At the mouth of a telescopic boom tube, each flank needs local reinforcement where a side guide presses on the next tube. The tube is 160 mm high and 100 mm wide with 5 mm walls and 10 mm outer corner radii. Its mouth is cut 20 degrees off square, with the lower edge further forward. The guide is a 13.5 mm plastic plug pushed inward by a screw in a 30 mm round boss, which will be welded to this piece; the plug's axis lies 35 mm behind the mouth at mid height, and 20 mm above the tube's axis. A full load on a floor that falls 3 degrees sideways presses the plug with about 0.7 kN. Each boom takes two, 120 a year, outdoors.

The plug's hole weakens the tube wall just where the boss must be welded on. A 5 mm S355 plate doubles the wall there to 10 mm. It is laser-cut, since it is flat and its outline costs nothing extra.

The plate is 136 mm high, which keeps it on the flat of the flank, 2 mm short of each corner radius, so it lies down fully for welding. It is 56 mm long, and both ends follow the mouth's 20 degree slant, so its front edge is flush with the tube's.

The 14.5 mm hole gives the plug 0.5 mm of play all round. It lies midway along the plate's length, which leaves about 11 mm beside the 30 mm boss for its fillet weld. The plate's corners are rounded to 3 mm.

The part in CadQuery (millimetres):

```python
"""First collar. x runs forward along the tube and y up from its axis; the tube's mouth at mid height lies at x = 1320."""

import math
import cadquery as cq

MITRE = 20
TUBE_WALL, COLLAR_T, COLLAR_L = 5, 5, 56
SECTIONS = [(120, 180, -42, 1255), (100, 160, -40, 1320), (80, 140, -35, 1385), (60, 120, -30, 1500)]  # width, height, heel, mouth
ADJUSTER_V = (34, 20, 8)


def mouth(k, v):
    """Where the mitred mouth of boom section k lies at height v."""
    return SECTIONS[k][3] - v * math.tan(math.radians(MITRE))


def adjuster(k):
    return (round(mouth(k, ADJUSTER_V[k]) - COLLAR_L / 2), ADJUSTER_V[k])


k = 1

v = SECTIONS[k][1] / 2 - 2 * TUBE_WALL - 2
plate = (
    cq.Workplane("XY")
    .polyline([(mouth(k, e * v) - back, e * v) for back, e in ((COLLAR_L, -1), (0, -1), (0, 1), (COLLAR_L, 1))])
    .close()
    .extrude(COLLAR_T)
    .edges("|Z")
    .fillet(3)
    .faces(">Z")
    .workplane(origin=(0, 0, 0))
    .pushPoints([adjuster(k)])
    .hole(14.5)
)

result = plate
```
